A gas burner's tube needs a narrowing inside it, so that the gas jet draws in its own air and mixes with it. Please design that as an insert; the tube will be squeezed onto it.

The tube is stainless, 20 mm outside and 18.4 mm inside. Measured from its open mouth: the jet's tip is 11 mm in, the air holes end at 26 mm, and the first flame ports start at 77 mm. The insert must stay between the holes and the ports. The throat should be 12 mm, 38 mm from the mouth.

Each burner gives 2.6 kW on propane at 30 mbar. The tube reaches about 450 °C at its flames, while the insert sits in the stream of cool gas and air. It carries no load. There are four in each grill, so 160,000 a year.

At 160,000 a year a die casting in A380 gives the whole flow shape in one shot, with no machining. The die parts at the throat, so each core draws out towards its own wide end.

From the 12 mm throat the bore opens over 10 mm to 15.7 mm at the inlet, through a rounded bell. Behind the throat it opens slowly over 28 mm to 15.0 mm, about 3.1° a side, so the flow stays on the wall and regains pressure.

The insert therefore lies from 28 to 66 mm from the mouth: 2 mm clear of the air holes and 11 mm short of the ports. A band 6 mm wide at the throat is 18.1 mm across and takes the squeeze, where the wall is thickest at 3.05 mm. From there the outside tapers 1° each way for draft, and the ends are 1.1 mm thick.

The band is 0.3 mm smaller than the tube's bore, so that the insert slides in; the squeeze then closes the 0.3 mm. A band of the full 18.4 mm would have no play and couldn't be relied on to enter, as tube and casting each vary by a tenth or so. With both at their worst, about 0.1 mm of play is left.

A380 starts to melt at about 540 °C. The insert's real temperature is to be tested.

The model, in FreeCAD:

```python
"""Venturi. The origin is in the middle of the throat, 38 mm from the tube's mouth, and z points towards the mouth."""

from math import radians, tan
import FreeCAD as App
import Part
from FreeCAD import Vector

BURNER_D = 20
BURNER_WALL = 0.8
THROAT_D = 12
BELL = 10
DIFFUSER = 28
PLAY = 0.3  # between band and tube, until the tube is squeezed

r, band, slope = BURNER_D / 2 - BURNER_WALL - PLAY / 2, 3, tan(radians(1))
ends = [(r - (abs(z) - band) * slope, z) for z in (BELL, -DIFFUSER)]
lips = [(x - 1.1, z) for x, z in ends]

profile = [
    (THROAT_D / 2, 0),
    (THROAT_D / 2 + 0.3, BELL / 2),
    lips[0],
    ends[0],
    (r, band),
    (r, -band),
    ends[1],
    lips[1],
    (THROAT_D / 2, 0),
]
wire = Part.makePolygon([Vector(x, 0, z) for x, z in profile])
venturi = Part.Face(wire).revolve(Vector(0, 0, 0), Vector(0, 0, 1), 360)

bend = [e for e in venturi.Edges if e.CenterOfMass.isEqual(Vector(0, 0, BELL / 2), 1e-4)]
venturi = venturi.makeFillet(12, bend)

result = venturi
Part.show(result)
```
